At one side of a robot's elbow, a shaft's end and its nut stand out of an iron hub; at the other side, the shaft's head stands out of a like hub. They must be covered against dust, splashes and fingers, and stay accessible for adjustment.

Interfaces, measured outward from the hub's face:
- the face is 92.7 mm across, with a recess of 68 mm diameter, 4 mm deep;
- six M5 threads, 11 mm deep, on an 80 mm circle;
- the nut is 58 mm across and the shaft's head 48 mm, and at both sides the shaft's end stands 6 mm proud of the face.

The cover turns with the hub, so nothing may rub. It carries no load but a knock. It moves with the arm, so it should be light.

Two per robot make 600 a year.

The cover has to centre itself, clear a nut and come off with ordinary tools. A round cap turned from 6061 does that at low weight.

A 3 mm spigot of 67.9 mm diameter enters the 68 mm recess and stops 1 mm short of its floor, so the cap seats on the hub's face. Inside, it is hollowed to 61 mm, 1.5 mm clear all round the nut. The hollow goes 7.5 mm above the face, again 1.5 mm clear of the shaft's end. A 3.5 mm roof remains.

The outside is 92 mm, just within the hub's edge, and 11 mm high. Six 5.5 mm holes are counterbored 9.5 mm wide and 4 mm deep. An M5 x 16 screw then has 9 mm of thread in the 11 mm hole, and its head stands only 1 mm proud.

CAD program (CadQuery, mm):

```python
"""Elbow cap."""

import cadquery as cq

LEAD = 0.5  # lead-in chamfer of seats and shaft ends

TRIANGLE_SEAT_D = 68
ELBOW_CAP_D, ELBOW_CAP_T = 92, 11

flange = cq.Workplane("XY").circle(ELBOW_CAP_D / 2).extrude(ELBOW_CAP_T).edges("%CIRCLE").chamfer(LEAD)
spigot = cq.Workplane("XY").circle((TRIANGLE_SEAT_D - 0.1) / 2).extrude(-3).faces("<Z").edges().chamfer(LEAD)
recess = cq.Workplane("XY", origin=(0, 0, -3)).circle(61 / 2).extrude(3 + 7.5)

result = (
    flange.union(spigot)
    .cut(recess)
    .faces(">Z")
    .workplane(origin=(0, 0, ELBOW_CAP_T))
    .polarArray(80 / 2, 30, 360, 6)
    .cboreHole(5.5, 9.5, 4)
)
```
